A toy robot walks by holding one rolling foot still while the other moves. This lever turns the push of a rod into a brake on the foot's front tyre. Two go into each toy, one per foot, 200,000 a year; one design should serve left and right.

Datum: the lever's pivot, x rearward, y up.

- Pivot: a fixed 5.5 mm post, with 4.4 mm between its shoulders.
- Tyre: soft, 18 mm across, centre at (4, −16).
- Rod: 2.6 mm thick, with a 3.9 mm eye at (27, 0), on the outer side of the lever. The eye moves 6 mm up and down from there once a second.
- The brake should bite from mid-stroke downward, and be free above it.
- It must hold against 5 N at the tread.
- Room beside the lever's middle plane at the rod: 5.6 mm outward, 15 mm inward.
- Dusty floors, no lubrication.

The shoe stands 4 mm behind the pivot and the rod pushes at 27 mm, so the lever multiplies force by 6.75. To hold 5 N at the tread with a friction of 0.5, the shoe needs 10 N and the rod 1.5 N. The tread's drag on the shoe, 7.2 mm under the pivot, adds or takes off 1.3 N, depending on its direction.

At mid-stroke the shoe's round tip lies 7.2 mm under the pivot and presses 0.2 mm into the tyre. At the bottom it goes in about 0.9 mm; at the top it is about as far clear.

I mould it in acetal, since it turns dry on its post. It is a flat bar, 4 mm thick and 5.4 mm wide, with an 8.6 mm eye bored to 5.7 mm. A 3.6 mm pin for the rod stands out 3.3 mm on both faces. Only one is used in each foot, but the lever is then the same for left and right, and one mould does both.

CAD program (build123d, mm):

```python
"""Brake lever. Its shoe presses the front tyre while the rod's eye is in the lower half of its stroke."""

import math
from collections import namedtuple
from build123d import *

DRAFT = 0.75  # degrees, for shapes that widen or narrow; all of this lever is straight
PLAY = 0.3
LEAD_IN = 0.4  # a post's chamfer unless another is given; the rod's pins have 0.3
Screw = namedtuple("Screw", "d length pilot clear boss well")
LARGE = Screw(2.6, 8, 2.05, 2.9, 5.4, 5.6)  # tapping screw 2.6 x 8
FRAME_Z = (-1, 3)
ROD_THICK = 2.6
ROLLERS = (-23, 27)
TYRE_D = 18
BRAKE_AT, BRAKE_PIN, SHOE_PRESS = (ROLLERS[0] - 4, 25), 3.6, 0.2


def cos(degrees):
    return math.cos(math.radians(degrees))


def sin(degrees):
    return math.sin(math.radians(degrees))


def tan(degrees):
    return math.tan(math.radians(degrees))


def polar(radius, angle, centre=(0, 0)):
    return centre[0] + radius * cos(angle), centre[1] + radius * sin(angle)


def bearing(a, b):
    """The direction from a to b, in degrees."""
    return math.degrees(math.atan2(b[1] - a[1], b[0] - a[0]))


def cut(*tools):
    add(list(tools), mode=Mode.SUBTRACT)


def rod(a, b, d, d_end=None):
    """A cylinder or cone from a to b."""
    a, way = Vector(a), Vector(b) - Vector(a)
    if d_end is None or abs(d_end - d) < 1e-6:
        return Solid.make_cylinder(d / 2, way.length, Plane(a, z_dir=way))
    return Solid.make_cone(d / 2, d_end / 2, way.length, Plane(a, z_dir=way))


def pin(at, z0, z1, d, grow=0):
    """A round feature along z, d across at z0. grow 1 or -1: it widens or narrows toward z1 by the draft."""
    return rod((*at, z0), (*at, z1), d, d + 2 * grow * tan(DRAFT) * abs(z1 - z0))


def post(at, z0, z1, d, grow=-1, lead=LEAD_IN):
    """A pin whose end at z1 is chamfered."""
    r = d / 2 + grow * tan(DRAFT) * abs(z1 - z0)
    return turned([(0, z0), (d / 2, z0), (r, z1 - math.copysign(lead, z1 - z0)), (r - lead, z1), (0, z1)], Pos(*at))


def inset(points, by):
    """The polygon with each side moved inward."""
    turn = math.copysign(1, sum(a[0] * b[1] - a[1] * b[0] for a, b in zip(points, points[1:] + points[:1])))
    out = []
    for a, p, b in zip(points[-1:] + points[:-1], points, points[1:] + points[:1]):
        u, v = polar(1, bearing(a, p) + 90 * turn), polar(1, bearing(p, b) + 90 * turn)
        reach = by / (1 + u[0] * v[0] + u[1] * v[1])
        out.append((p[0] + (u[0] + v[0]) * reach, p[1] + (u[1] + v[1]) * reach, *p[2:]))
    return out


def outline(points, z=0.0):
    """A closed outline through corners (x, y) or (x, y, radius)."""
    edges, ends = [], []
    for a, p, b in zip(points[-1:] + points[:-1], points, points[1:] + points[:1]):
        corner = Vector(p[0], p[1], z)
        u, v = ((Vector(q[0], q[1], z) - corner).normalized() for q in (a, b))
        half, radius = u.get_angle(v) / 2, p[2] if len(p) > 2 else 0
        ends.append((corner + u * (radius / tan(half)), corner + (u + v).normalized() * (radius / sin(half) - radius), corner + v * (radius / tan(half))))
    for here, after in zip(ends, ends[1:] + ends[:1]):
        if (here[0] - here[2]).length > 1e-6:
            edges.append(Edge.make_three_point_arc(*here))
        edges.append(Edge.make_line(here[2], after[0]))
    return Wire(edges)


def prism(points, z0, z1, grow=0, draft=DRAFT):
    """The outline at z0, carried to z1. grow 1 or -1: it widens or narrows on the way by the draft."""
    if not grow:
        return Solid.extrude(Face(outline(points, z0)), (0, 0, z1 - z0))
    return Solid.make_loft([outline(points, z0), outline(inset(points, -grow * tan(draft) * abs(z1 - z0)), z1)], ruled=True)


def strip(path, width, round_ends=True):
    """The outline of a bar of that width along the path."""
    line = [polar(width / 2, bearing(path[1], path[0]), path[0]), *path[1:-1], polar(width / 2, bearing(path[-2], path[-1]), path[-1])] if round_ends else list(path)
    ways = [bearing(a, b) for a, b in zip(line, line[1:])]
    bends = [(b - a + 180) % 360 - 180 for a, b in zip(ways[:1] + ways, ways + ways[-1:])]
    sides = [[(*polar(width / 2 / cos(bend / 2), way + bend / 2 + 90 * s, p), 0.45 * width * (round_ends and k in (0, len(line) - 1))) for k, (p, way, bend) in enumerate(zip(line, ways[:1] + ways, bends))] for s in (-1, 1)]
    return sides[0] + sides[1][::-1]


def turned(profile, at=Location()):
    """A body of revolution about z, from a closed outline in radius and height."""
    return Solid.revolve(Face(outline(profile)).moved(Plane.XZ.location), 360, Axis.Z).moved(at)


half, reach, shoe = (FRAME_Z[1] - FRAME_Z[0]) / 2, -BRAKE_AT[0], (ROLLERS[0] - BRAKE_AT[0], TYRE_D + 2 - SHOE_PRESS - BRAKE_AT[1])
with BuildPart() as lever:
    add([prism(strip([(0, 0), (reach, 0)], 5.4), -half, half), pin((0, 0), -half, half, 8.6), prism(strip([(shoe[0], -1), shoe], 4), -half, half)])
    add([post((reach, 0), 0, s * (half + ROD_THICK + 0.7), BRAKE_PIN, 0, 0.3) for s in (-1, 1)])
    cut(pin((0, 0), -9, 9, LARGE.boss + PLAY))

result = lever.part
```
